- The lower arm of a six-axis robot: joins shoulder and elbow, whose axes are parallel and 1300 mm apart. It stands to the left of the robot's middle plane.
- Shoulder reducer: face 208 mm left of the middle, pilot Ø470 × 40, twenty M20 screws on Ø530.
- Elbow reducer: face 262 mm left, Ø330, eighteen M16 threads on Ø260.
- A balancing cylinder pulls with up to 95 kN on a 40 mm wide eye, 355 mm left, 260 mm behind and 20 mm below the shoulder axis with the arm upright.
- Two elbow dampers, Ø50 on radius 268 mm, must meet it just outside −100° and +144° and push with 90 kN. The angles count from the forearm in line with this arm, positive forward.
- A crash at the shoulder puts 54 kNm into it.
- Cable conduit, Ø54.5, runs up through it. It enters at the foot, 383 mm left and 105 mm in front of the shoulder axis, in a holder on two M8 screws 92 mm apart.
- For mastering, a sprung pin on the forearm must find a notch 124 mm left, 40 mm in front of the elbow axis and 307 mm below it, with the forearm square to this arm.
- Factory air, oil mist; 400 a year.

Load, cable room and two offset faces suit one closed, hollow casting. At 400 a year sand patterns pay, and a welded box of curved plates would need much jigging.

- The box has 23 mm walls and is 376 mm deep at its slimmest. The inner wall alone would bear 54 kNm with about 110 MPa, well below ductile iron's yield.
- It widens to 558 mm at the foot, where the shoulder reducer's Ø572 hub joins it.
- The elbow screws pass through a 35 mm wall. A wide recess on the left lets a driver reach them.
- The cylinder's eye sits in a fork, so its pin is held at both ends. A 16 mm wall closes that slot off from the cable room.
- A lug 20° wide at the elbow meets both dampers.
- Openings at the foot and near the elbow hold the core and pass the conduit.

Seats and bores carry 3 mm of stock for milling.

The part in build123d (millimetres):

```python
"""Link arm."""

import math
from typing import NamedTuple
from build123d import *

LINK_LENGTH = 1300
FIT, LEAD, STOCK = 0.04, 1.0, 3  # least play of a pilot in its bore, lead-in chamfer, machining stock on castings
SLOT_ROOM = 0.5  # of a locating pin, each way along its slot
CUT = Mode.SUBTRACT
X = Plane((0, 0, 0), (0, 1, 0), (1, 0, 0))  # sketches on it are in (y, z)
Z = Plane.XY
FRONT = (0, -1, 0)
LEFT = (-1, 0, 0)


def polar(r, angle, about=(0, 0)):
    return (about[0] + r * math.cos(math.radians(angle)), about[1] + r * math.sin(math.radians(angle)))


def circle_of(r, count, start=0, about=(0, 0)):
    return [polar(r, start + 360 * k / count, about) for k in range(count)]


METRIC = {3: (0.5, 3.4, 5.5, 2.5), 6: (1, 6.6, 10, 5), 8: (1.25, 9, 13, 6), 10: (1.5, 11, 16, 8), 12: (1.75, 13.5, 18, 10), 16: (2, 17.5, 24, 14), 20: (2.5, 22, 30, 17)}


class Holes(NamedTuple):
    """Holes in the face at `level` above the plane `on`; `way` is the side that the face looks to. A tapped hole has d at its thread's size."""
    on: Plane
    level: float
    way: int
    at: list
    d: float
    depth: float
    thread: float = 0
    pitch: float = 0
    reamed: bool = False
    sink: float = 0

    def places(self, lift=0.0):
        return [self.on.location * Pos(u, v, self.level + self.way * lift) * Rot(0 if self.way > 0 else 180, 0, 0) for u, v in self.at]

    @property
    def drill(self):
        return round(self.d - self.pitch + 0.001, 1)


def tapped(on, level, way, at, size, length, pitch=None):
    pitch = pitch or METRIC[size][0]
    return Holes(on, level, way, at, size, length + 3 * pitch, length, pitch)


def clear(on, level, way, at, size, depth):
    return Holes(on, level, way, at, METRIC[size][1], depth)


def notch(on, level, way=1, at=(0, 0)):
    """The cone into which a mastering cartridge's pin drops."""
    return Holes(on, level, way, [at], 6, 0.5)


class Seat(NamedTuple):
    """A round machined seat: its floor lies at `level` above the plane `on` and looks to the side `way`. `inside` is the hole that is there before; of a spigot, the diameter that stands."""
    name: str
    on: Plane
    level: float
    way: int
    d: float
    depth: float
    inside: float = 0
    at: list = [(0, 0)]
    lead: float = 0
    spigot: bool = False

    places = Holes.places


class Slot(NamedTuple):
    """A short slot for a pin that only sets an angle. It points at the pin or pilot `toward`, which sets the place."""
    on: Plane
    level: float
    way: int
    at: tuple
    toward: tuple
    pin: float
    depth: float

    @property
    def outline(self):
        angle = math.degrees(math.atan2(self.toward[1] - self.at[1], self.toward[0] - self.at[0]))
        return [(*polar(s * SLOT_ROOM, angle, self.at), (self.pin + FIT) / 2) for s in (-1, 1)]


class Flat(NamedTuple):
    """A pad that is faced within a rounded outline."""
    name: str
    on: Plane
    level: float
    way: int
    outline: list
    stock: float = STOCK


def faced(name, on, level, way, d, inside=0, at=[(0, 0)]):
    return Seat(name, on, level, way, d, STOCK + 1, inside, at)


def bored(name, on, mouth, way, d, depth, inside=None, at=[(0, 0)], lead=LEAD):
    return Seat(name, on, mouth - way * depth, way, d, depth, d - 2 * STOCK if inside is None else inside, at, lead)


class Reducer(NamedTuple):
    """Two-stage cycloidal reducer. z = 0 is the case's mounting face; the carrier looks to +z."""
    flange: tuple  # diameter, height
    nose: tuple  # diameter, height
    pilot: tuple  # diameter, depth
    carrier: tuple  # diameter, height of its face
    case_screw: int
    case_holes: list
    carrier_screw: int
    carrier_holes: list
    grip: float  # depth of the carrier's threads; 0: bolts pass through it
    input_d: float
    discs: tuple  # where its two cycloid discs begin and end
    rating: float  # the torque that it is rated to run with, N m
    kg: float


MAIN = Reducer((572, 95), (480, 132), (470, 40), (390, 153), 20, circle_of(265, 20), 20, circle_of(160, 18), 36, 56, (3, 82), 12760, 240)
ELBOW = Reducer((490, 33), (395, 103), (410, 90), (330, 112), 16, circle_of(222, 20, 3), 16, circle_of(130, 18), 30, 50, (-53, 51), 11760, 160)
CLAMP_FOOT, CLAMP_HEIGHT = 46, 42  # half the screw spacing, and the conduit's height, of the bought clamp
HOOD_LEFT = -55
A2_FACE = HOOD_LEFT - MAIN.carrier[1]
BALANCER_X = -355
EYE = (260, -20)
EYE_WIDTH = 40
LINK_ROWS = [(14, -478, -325, -214, 279, 207), (160, -495, -338, -214, 266, 188), (290, -508, -349, -216, 251, 170), (400, -517, -358, -238, 236, 152), (560, -523, -368, -257, 213, 132),
             (780, -514, -372, -266, 194, 118), (1000, -492, -368, -266, 188, 114), (1160, -467, -362, -263, 196, 132), (1300, -442, -362, -262, 205, 168)]
LINK_CROWN = [(15, -431), (30, -418), (45, -404), (58, -392), (70, -381), (80, -370)]  # angle round A3, outer face
LINK_WALL, LINK_HUB, HUB_SLANT, ELBOW_RECESS, ELBOW_WALL = 23, (-276, -322), 8, 336, 35
OUTER_LUG, LUG_SLANT, PIN = (-440, -385), 22, (60, 50, 58, 90)  # pin: shoulder and journal diameters and lengths
PIN_THREAD = (16, 34)  # for its screw, from the floor of its bore: size and length
A2_SEAT = Plane((A2_FACE, 0, 0), (0, 1, 0), (1, 0, 0))
BOSS_FACE = -150
A3_CARRIER = Plane((BOSS_FACE, 0, LINK_LENGTH), (0, -1, 0), (-1, 0, 0))
A3_FACE = BOSS_FACE - ELBOW.carrier[1]
LINK_HOLES = [Holes(X, x, way, [(y, z) for y in (-70, 70) for z in (560, 900)], 9, 80) for x, way in ((-530, -1), (-240, 1))]  # the casting is screwed to the mill's plate through these
INLET = (-383, -105)  # where the conduit enters
A3_GAUGE_AT, A3_FINGER_END = (-40, -307), -124  # the cartridge on the arm finds the finger's notch with the arm square to the link arm
A3_LUG = (-84, 20)  # from the front of the link arm: where the lug for both A3 buffers starts, and its arc
EYE_R = 62
EYE_SLOT, SLOT_WALL = [(*EYE, EYE_R + 10), (420, -20, 60), (420, 220, 30)], 16  # the room for the rod's eye between the link arm's lugs, and the wall that shuts it off from the hollow


def barrel(d, low, high, on=Z, at=((0, 0),), mode=Mode.ADD):
    """Round bosses or bores along the normal of `on`."""
    add([Solid.make_cylinder(d / 2, abs(high - low)).moved(on.location * Pos(u, v, min(low, high))) for u, v in at], mode=mode)


def slab(x, y, z, on=Z, mode=Mode.ADD):
    """A block between the given limits."""
    add(Solid.make_box(x[1] - x[0], y[1] - y[0], z[1] - z[0]).moved(on.location * Pos(x[0], y[0], z[0])), mode=mode)


def section_of(profile):
    """A closed outline of (radius, height) or (radius, height, corner radius) points."""
    face = Face(Wire.make_polygon([(p[0], 0, p[1]) for p in profile]))
    for r, z, corner in (p for p in profile if len(p) == 3):
        face = face.fillet_2d(corner, [min(face.vertices(), key=lambda v: math.hypot(v.X - r, v.Z - z))])
    return face


def turned(profile, on=Z, mode=Mode.ADD, start=0, arc=360):
    """A profile revolved about the normal of `on`."""
    revolve(section_of(profile).moved(on.location * Rot(0, 0, start)), Axis(on.origin, on.z_dir), arc, mode=mode)


def hull(circles, on=Z, level=0.0):
    """The outline round corner circles (u, v, radius), given anticlockwise."""
    turns = [math.atan2(b[1] - a[1], b[0] - a[0]) - math.acos((a[2] - b[2]) / math.hypot(b[0] - a[0], b[1] - a[1])) for a, b in zip(circles, [*circles[1:], circles[0]])]
    spot = lambda c, t: on.from_local_coords((c[0] + c[2] * math.cos(t), c[1] + c[2] * math.sin(t), level))
    edges = []
    for k, c in enumerate(circles):
        before, after = turns[k - 1], turns[k - 1] + (turns[k] - turns[k - 1]) % math.tau
        edges += [Edge.make_three_point_arc(spot(c, before), spot(c, (before + after) / 2), spot(c, after)), Edge.make_line(spot(c, after), spot(circles[(k + 1) % len(circles)], after))]
    return Wire(edges)


def corners(u, v, r):
    """Corner circles of a rounded rectangle between the limits u and v."""
    return [(u[0] + r, v[0] + r, r), (u[1] - r, v[0] + r, r), (u[1] - r, v[1] - r, r), (u[0] + r, v[1] - r, r)]


def grown(circles, by):
    return [(u, v, r + by) for u, v, r in circles]


def prism(circles, low, high, on=Z, mode=Mode.ADD, draft=0.0):
    """A rounded outline extruded from `low` to `high`; it shrinks toward `high` by its draft."""
    if draft:
        loft([Face(hull(circles, on, low)), Face(hull(grown(circles, -abs(high - low) * math.tan(math.radians(draft))), on, high))], ruled=True, mode=mode)
    else:
        extrude(Face(hull(circles, on, low)), high - low, dir=on.z_dir, mode=mode)


def between(rows, at):
    """The row at `at`, on a smooth curve through the given rows that never overshoots them."""
    k = max(min(sum(r[0] <= at for r in rows) - 1, len(rows) - 2), 0)
    rate = lambda j: [(v - u) / (rows[j + 1][0] - rows[j][0]) for u, v in zip(rows[j], rows[j + 1])]
    slope = lambda j: [2 * p * q / (p + q) if p * q > 0 else 0 for p, q in zip(rate(max(j - 1, 0)), rate(min(j, len(rows) - 2)))]
    h = rows[k + 1][0] - rows[k][0]
    t = (at - rows[k][0]) / h
    return [(1 + 2 * t) * (1 - t) ** 2 * a + t * (1 - t) ** 2 * h * p + t * t * (3 - 2 * t) * b + t * t * (t - 1) * h * q for a, b, p, q in zip(rows[k], rows[k + 1], slope(k), slope(k + 1))]


def evenly(rows, first, last, count):
    return [between(rows, first + (last - first) * k / (count - 1)) for k in range(count)]


def drill(*patterns):
    """Drills, and taps at the major diameter, each pattern; the drill's point is 118 degrees."""
    for h in patterns:
        r = h.drill / 2
        thread = [(h.d / 2, 0), (h.d / 2, -h.thread), (r, -h.thread)] if h.thread else [(r, 0)]
        mouth = [(h.sink / 2, 0), (h.d / 2, (h.d - h.sink) / 2)] if h.sink else thread[:1]
        tool = Solid.revolve(section_of([(0, 0), *mouth, *thread[1:], (r, -h.depth), (0, -h.depth - 0.6 * r)]), 360, Axis.Z)
        add([tool.moved(place) for place in h.places()], mode=CUT)


def machine(*cuts):
    """Takes the stock off a casting's seats and pads."""
    for cut in cuts:
        if isinstance(cut, Flat):
            prism(cut.outline, cut.level, cut.level + cut.way * (cut.stock + 1), cut.on, CUT)
            continue
        if isinstance(cut, Slot):
            prism(cut.outline, cut.level - cut.way * cut.depth, cut.level + cut.way, cut.on, CUT)
            continue
        r, inside = cut.d / 2, cut.inside / 2 if cut.spigot else 0
        mouth = [(r, cut.depth - cut.lead), (r + cut.lead, cut.depth)] if cut.lead else [(r, cut.depth)]
        tool = Solid.revolve(section_of([(inside, 0), (r, 0), *mouth, (inside, cut.depth)]), 360, Axis.Z)
        add([tool.moved(place) for place in cut.places()], mode=CUT)


def case_threads(g, seat, length):
    return tapped(seat, 0, 1, g.case_holes, g.case_screw, length)


def carrier_screws(g, seat, wall):
    return clear(seat, g.carrier[1] + wall, 1, g.carrier_holes, g.carrier_screw, wall + 3)


PIVOT_FACE = BALANCER_X + EYE_WIDTH / 2
PIN_DEPTH = PIN[3] - EYE_WIDTH + 2


def link_section(z, outer, crease, inner, half, flat, wall=0.0):
    big, small = min(44, 0.5 * half), min(26, 0.3 * half)
    ridge, heel, toe = (crease, half - big, big), (inner - small, 0.95 * half - small, small), (outer + small, flat - small, small)
    circles = [toe, ridge, heel]
    return Face(hull(grown([(x, -y, r) for x, y, r in circles] + circles[::-1], -wall), Z, z))


INLET_SEAT = INLET[0] + CLAMP_HEIGHT
INLET_HOLES = tapped(X, INLET_SEAT, -1, [(INLET[1] + s * CLAMP_FOOT, 2) for s in (-1, 1)], 8, 16)
A3_NOTCH = notch(X, A3_FINGER_END, 1, (A3_GAUGE_AT[0], LINK_LENGTH + A3_GAUGE_AT[1]))
LINK_DRILLING = [case_threads(MAIN, A2_SEAT, 38), carrier_screws(ELBOW, A3_CARRIER, ELBOW_WALL), tapped(X, PIVOT_FACE + PIN_DEPTH, -1, [EYE], *PIN_THREAD), INLET_HOLES, A3_NOTCH, *LINK_HOLES]
ELBOW_CENTRE = (0, LINK_LENGTH)
LINK_SEATS = {"right": [faced("A2 case seat", X, A2_FACE, 1, MAIN.flange[0] + 4, MAIN.pilot[0] - 2 * STOCK), bored("A2 case pilot", X, A2_FACE, 1, MAIN.pilot[0], MAIN.pilot[1] + 2),
                        bored("A3 carrier seat", X, A3_FACE + 6, 1, ELBOW.carrier[0], 6, 170, [ELBOW_CENTRE])],
              "left": [faced("A3 screw seat", X, A3_FACE - ELBOW_WALL, -1, 290, 210, [ELBOW_CENTRE]), Seat("pin recess", X, OUTER_LUG[0] - 14, -1, 92, 32, PIN[1] - 1, [EYE]),
                       Seat("pin bore and eye face", X, PIVOT_FACE, -1, PIN[0], PIVOT_FACE - OUTER_LUG[0] + 14, PIN[1] - 1, [EYE])]}
PIN_BORE = Holes(X, PIVOT_FACE, -1, [EYE], PIN[1], PIN_DEPTH)


def link_room():
    with BuildPart() as room:
        loft([link_section(*row, wall=LINK_WALL) for row in evenly(LINK_ROWS, 50, LINK_LENGTH - 90, 15)])
        barrel(ELBOW_RECESS + 44, -520, -200, X, [ELBOW_CENTRE], CUT)
        turned([(0, A2_FACE + 10), (286, A2_FACE + 10), (286, LINK_HUB[0], 8), (238, LINK_HUB[0]), (0, LINK_HUB[0] - 10)], X, CUT)
        prism(grown(EYE_SLOT, SLOT_WALL), OUTER_LUG[1] - SLOT_WALL, PIVOT_FACE + 8 + SLOT_WALL, X, CUT)
        prism(corners((-448, -334), (-170, 120), 30), 0, 80)
        prism([(172, 10, 14), (212, 38, 20), (160, 100, 18), (96, 36, 16)], -440, -406, X)
        prism(corners((-430, -330), (-55, 55), 45), LINK_LENGTH - 260, LINK_LENGTH - 120)
    return room.part


def link_casting():
    z, _, crease, inner, half, flat = LINK_ROWS[-1]
    crown = [(z + half * sine, x, crease + 0.3 * a, inner, half * cosine, flat * cosine) for a, x in LINK_CROWN for cosine, sine in [polar(1, a)]]
    elbow, floor = Plane((0, *ELBOW_CENTRE), FRONT, LEFT), ELBOW_WALL + STOCK - A3_FACE
    with BuildPart() as link:
        loft([link_section(*row) for row in evenly(LINK_ROWS, LINK_ROWS[0][0], z, 20) + crown])
        fillet(faces().sort_by(Axis.Z)[0].edges(), 16)
        with BuildPart(mode=Mode.ADD):  # hub at A2, thinning downward
            barrel(MAIN.flange[0], -340, A2_FACE + STOCK, X)
            slab((-200, 0), (-400, 400), (-400, 400), Plane(Pos(LINK_HUB[1], 0, 40) * Rot(0, -HUB_SLANT, 0)), CUT)
            fillet(max(faces(), key=lambda f: -f.area * f.normal_at().X).edges(), 10)
        with BuildPart(mode=Mode.ADD):  # fork for the counterbalance's eye
            prism([(*EYE, 68), (170, 110, 30), (60, 46, 24)], -475, OUTER_LUG[1], X)
            slab((-100, 0), (-50, 400), (-200, 200), Plane(Pos(-475, 0, 44) * Rot(0, -LUG_SLANT, 0)), CUT)
        prism([(*EYE, 50), (200, 60, 40)], PIVOT_FACE + 8, A2_FACE - 58, X)
        prism(EYE_SLOT, OUTER_LUG[1], PIVOT_FACE + 8, X, CUT)
        barrel(PIN[0] - 2, PIVOT_FACE - STOCK, PIVOT_FACE + 10, X, [EYE])
        barrel(404, A3_FACE - 12, A3_FACE + 6, X, [ELBOW_CENTRE])
        turned([(0, 0), (ELBOW.carrier[0] / 2 - STOCK, 0), (ELBOW.carrier[0] / 2 - STOCK, -A3_FACE - STOCK), (90, -A3_FACE - STOCK), (84, 6 - A3_FACE), (0, 6 - A3_FACE)], elbow, CUT)
        turned([(165, 310), (165, 268), (252, 268, 8), (252, 172, 22), (308, 172, 26), (308, 290, 20)], elbow, start=A3_LUG[0], arc=A3_LUG[1])
        turned([(296, 270), (296, -A3_FINGER_END, 9), (324, -A3_FINGER_END, 9), (330, 270)], elbow, start=A3_LUG[0] - 2, arc=7)  # finger for mastering A3
        barrel(64, -278, -258, X, LINK_HOLES[0].at[1::2])
        prism([(-262, -98, 16), (-238, -148, 16)], -292, -276, X)  # raised pad on the hub
        add(link_room(), mode=CUT)
        prism([(*p, 18) for p in INLET_HOLES.at], INLET_SEAT, INLET_SEAT + 30, X)
        turned([(0, floor - 10), (104, floor - 10), (110, floor), (ELBOW_RECESS / 2 - 2, floor, 6), (ELBOW_RECESS / 2 + 4, 520), (0, 520)], elbow, CUT)
        barrel(MAIN.pilot[0] - 2 * STOCK, A2_FACE - 46, A2_FACE + 10, X, mode=CUT)
        with BuildPart(mode=CUT):  # relief behind the reducer
            barrel(MAIN.pilot[0] - 2 * STOCK, -340, A2_FACE, X)
            slab((-400, 0), (-400, 400), (22, 400), mode=CUT)
            slab((-200, 22), (-400, 400), (-400, 400), Plane(Pos(LINK_HUB[1], 0, 40) * Rot(0, -HUB_SLANT, 0)), CUT)
        for d, low, high in ((PIN[0], -480, OUTER_LUG[1] + 1), (PIN[1], PIVOT_FACE - 10, PIVOT_FACE + PIN_DEPTH - STOCK)):
            barrel(d - 2 * STOCK, low, high, X, [EYE], CUT)
    return link.part


casting = link_casting()
seats = LINK_SEATS
holes = [PIN_BORE, *LINK_DRILLING]

with BuildPart() as piece:
    add(casting)
    for cuts in seats.values():
        machine(*cuts)
    drill(*holes)

result = piece.part
```
